- Dark backing of a toy car's tail. It carries the coloured tail pieces and shows in the gaps between them.
- Datum: x from the middle, y forward from the rear axle, z up from the floor. The car's outer surface is given as a shared surface.
- Every piece in front of it goes 1.6 mm deep into that surface.
- The rear body's sides end on a line through y = -21.7 at z = 10.5, y = -25.3 at z = 29 and y = -25.6 at z = 36.5. Its wings cover the tail's upper corners; seen from above, their outer edges follow a rounded line by (x, y) = (±22.3, -30.9), (±28.7, -25.9), (±32.4, -18.6) and (±33.4, -11.2). The deck window ends at y = -30.4 in the middle; the chassis tail ends at z = 14.
- Tail pieces have 1.6 mm pegs along y at (x, z) = (±22, 28.6), (±25, 24.6) and (±30.4, 37.45).
- It goes into the rear body from below.
- Drops from 900 mm may land on the tail. No small piece may come off.
- 100,000 a year.

Since everything in front ends 1.6 mm deep, I run this piece as a shell from 1.7 to 3.3 mm under the car's surface. That leaves 0.1 mm for glue or a bodied cement (ABS dissolved in solvent); plain solvent doesn't fill such a gap. It gives a 1.6 mm wall that follows the body, except along the lower edge at the back. There the outline that clears the deck window also trims the inside, to about 1.3 mm in the middle and 0.9 mm at x = ±16; the wall is full again from about z = 18. That edge is the weak spot in a drop and must change: below z = 30, well under the deck window, the outline's edge has to move forward to y = -29. Then the wall is a full 1.6 mm down to z = 14.2, and the piece still clears the chassis.

On the car's sides it reaches round to y = -19, so it lies 2.7 to 6.6 mm behind the edges of the rear body's sides. At the upper corners it runs on under the wings to y = -11.2, at least 1.4 mm inside their edges. That overlap gives the cement an area to hold by, and no daylight shows at the seams. Across the back it stops at z = 14.2, just over the chassis.

Six round holes of 1.75 mm take the pegs with 0.15 mm of play. They all run along y, as does the mould's pull, so no slides are needed. Black ABS bonds well to ABS trim, is tough and needs no paint. Drops from 900 mm on the tail, with the lower edge thickened, must still show that the wall and the glued pieces hold.

The model, in CadQuery:

```python
"""Rear bumper."""

import math
import cadquery as cq

LINER = 1.7
LINER_BACK = 3.3


def station(y, *points):
    return [(x, y, z) for x, z in points]


SKIN = [
    [(37.5, -26.5, 0), (35.5, -28, 0), (32, -29.3, 0), (28, -30, 0), (23, -30.5, 0), (16, -31, 0), (8, -31.3, 0), (0, -31.3, 0)],
    [(38.8, -25, 0), (36.8, -27, 4), (33.5, -29, 9), (29, -30.5, 13), (23.5, -32, 15), (16, -33, 15.5), (8, -33.5, 15.5), (0, -33.5, 15.5)],
    [(40.3, -22.7, 0), (38.6, -24.5, 9), (36, -27, 18), (32, -29.5, 25), (25, -33.3, 28), (16, -36, 28.5), (8, -37, 28.5), (0, -37.2, 28.5)],
    [(41.8, -19.5, 0), (40.4, -21, 13), (38.3, -23.3, 26), (34.5, -26.5, 34), (26, -31.5, 37.5), (16, -34.5, 38.5), (8, -35.6, 38.5), (0, -36, 38.5)],
    [(42.7, -16, 0), (41.8, -16.5, 15), (40.7, -17.5, 29), (37, -20, 37.5), (28.5, -25, 42.5), (18, -28, 43.5), (9, -29, 44), (0, -29, 44)],
    [(43.2, -9, 0), (42.7, -9, 16), (42.2, -9, 31), (40.5, -10, 39.5), (32.5, -12, 42.5), (25, -13, 46), (13, -13, 48), (0, -13, 48.5)],
    station(3, (43.3, 0), (42.8, 17), (42.4, 32), (41.3, 40), (34.5, 43.5), (28.5, 50.5), (15, 52.3), (0, 52.8)),
    station(19, (42.5, 0), (42, 17), (41.3, 30), (39.3, 40), (35, 44.5), (29.5, 54.5), (15, 56), (0, 56.5)),
    station(36, (40, 0), (39.5, 17), (39.1, 30), (38.8, 40), (35.5, 45.5), (29.5, 56.5), (15, 58.4), (0, 59)),
    station(56, (40.2, 0), (39.7, 17), (39.4, 30), (39.1, 40), (36, 46), (29.5, 57), (15, 58.8), (0, 59.3)),
    station(76, (41, 0), (40.5, 17), (40.2, 30), (39.9, 40), (36.3, 45.5), (30, 54.5), (15, 56.3), (0, 57)),
    station(94, (41.7, 0), (41.2, 17), (40.9, 30), (40.5, 39.5), (37.3, 43.5), (31.5, 48), (16, 50.3), (0, 51)),
    station(110, (42.4, 0), (41.9, 17), (41.6, 29), (41.2, 37.5), (37.5, 40.3), (31, 41.5), (16, 44), (0, 45)),
    station(123, (42.8, 0), (42.3, 17), (42, 28), (41.7, 36.5), (37, 39), (29, 39.3), (15, 40), (0, 40.3)),
    station(136, (42.9, 0), (42.4, 17), (42, 27), (41.6, 36), (36, 38.5), (27, 37.8), (14, 38), (0, 38.3)),
    [(42.8, 146, 0), (42, 146, 15), (41.3, 147, 25), (39.7, 149, 32.5), (33.5, 150.5, 35), (25, 151, 34.3), (13, 151, 34.5), (0, 151, 34.8)],
    [(41.8, 151, 0), (40.4, 153, 12), (39, 155, 21), (36.3, 158, 27.5), (30.5, 161, 30), (22, 163, 30.2), (12, 163.5, 30.3), (0, 163.5, 30.5)],
    [(40.6, 154, 0), (38.6, 157, 8), (36.3, 160, 15), (32.6, 163.5, 21), (26.6, 168, 25.5), (20, 171, 27), (11, 172.8, 27.5), (0, 173.3, 27.5)],
    [(39.6, 156, 0), (37.8, 158.7, 4), (35.5, 161.7, 8), (32, 165.3, 12), (26.5, 169.4, 14.5), (20, 172.3, 15.5), (11, 174.2, 16), (0, 174.8, 16)],
    [(38.9, 157.3, 0), (37.4, 159.7, 0), (35.5, 162.4, 0), (32.3, 166, 0), (26.8, 170.1, 0), (20.2, 173, 0), (11, 174.9, 0), (0, 175.5, 0)],
]


def sym(half):
    """A whole outline, or cloud of corners, from its right half."""
    return [*half, *[(-p[0], *p[1:]) for p in half[::-1] if p[0]]]


def pair(*places):
    return [(side * p[0], *p[1:]) for p in places for side in (1, -1)]


def weights(count, t):
    """The share of each control point in a clamped cubic B-spline, t from 0 to count - 3."""
    knots = [0] * 3 + list(range(count - 2)) + [count - 3] * 3
    t = min(t, count - 3 - 1e-9)
    row = [float(a <= t < b) for a, b in zip(knots, knots[1:])]
    for n in (1, 2, 3):
        rise = [(t - a) / (b - a) if b > a else 0 for a, b in zip(knots, knots[n:])]
        row = [row[i] * rise[i] + row[i + 1] * (1 - rise[i + 1]) for i in range(len(row) - 1)]
    return row


def blend(points, t):
    shares = weights(len(points), t)
    return [sum(w * p[k] for w, p in zip(shares, points) if w) for k in range(3)]


def even_steps(count):
    """Places round the sections, evenly spaced: a loft through uneven lines bulges."""
    fine = [[blend(sym(row), k / 10) for row in SKIN] for k in range(10 * (2 * len(SKIN[0]) - 4) + 1)]
    run = [0]
    for a, b in zip(fine, fine[1:]):
        run.append(run[-1] + sum(map(math.dist, a, b)))
    steps = []
    for k in range(count):
        s = run[-1] * k / (count - 1)
        i = min(sum(r <= s for r in run), len(run) - 1)
        steps.append((i - (run[i] - s) / (run[i] - run[i - 1])) / 10)
    return steps


def skin(depth=0):
    """The solid car, less a layer of that depth."""
    net = [[cq.Vector(*p) for p in sym(row)] for row in SKIN]
    rows, columns = len(net), len(net[0])

    def sunk(i, j):
        here = net[i][j]
        across, along = cq.Vector(), cq.Vector()
        if j < columns - 1:
            across += (net[i][j + 1] - here).normalized()
        if j:
            across += (here - net[i][j - 1]).normalized()
        if i:
            along += (here - net[i - 1][j]).normalized()
        if i < rows - 1:
            along += (net[i + 1][j] - here).normalized()
        normal = along.cross(across)
        if here.z == 0:
            rim = across if i in (0, rows - 1) else along
            normal = cq.Vector(rim.y, -rim.x, 0)
            normal = normal * math.copysign(1, normal.dot(here - cq.Vector(0, 70, 0)))
        return (here - normal.normalized() * depth).toTuple()

    net = [[sunk(i, j) for j in range(columns)] for i in range(rows)]
    net = [[blend(column, k / 2) for column in zip(*net)] for k in range(2 * rows - 5)]
    sections = []
    for t in even_steps(49):
        line = cq.Edge.makeSpline([cq.Vector(*blend(row, t)) for row in net], parameters=list(range(len(net))))
        floor = cq.Edge.makeLine(line.endPoint(), line.startPoint())
        sections.append(cq.Wire.assembleEdges([line, floor]))
    return cq.Solid.makeLoft(sections)


BUMPER_EDGE = [(0, -30.6), (16, -30.3), (20.5, -27.6), (25, -23), (30, -14), (32, -11.2), (34, -11.2), (34.3, -19), (46, -19), (46, -45), (0, -45)]
INSERT_PEG = (22, 28.6)
TRIM_PEG = (25, 24.6)
LENS_PEG = (30.4, 37.45)
PEG = 1.6

plan = cq.Workplane("XY", origin=(0, 0, 5)).polyline(sym(BUMPER_EDGE)).close().extrude(57)
side = (
    cq.Workplane("YZ")
    .polyline([(-45, 14.2), (-29, 14.2), (-23, 10.8), (-5, 11.2), (-5, 50), (-45, 50)])
    .close()
    .extrude(48, both=True)
)
pegs = (
    cq.Workplane("XZ", origin=(0, -16, 0))
    .pushPoints(pair(INSERT_PEG, TRIM_PEG, LENS_PEG))
    .circle((PEG + 0.15) / 2)
    .extrude(26)
)

result = plan.intersect(side).intersect(skin(LINER)).cut(skin(LINER_BACK)).cut(pegs)
```
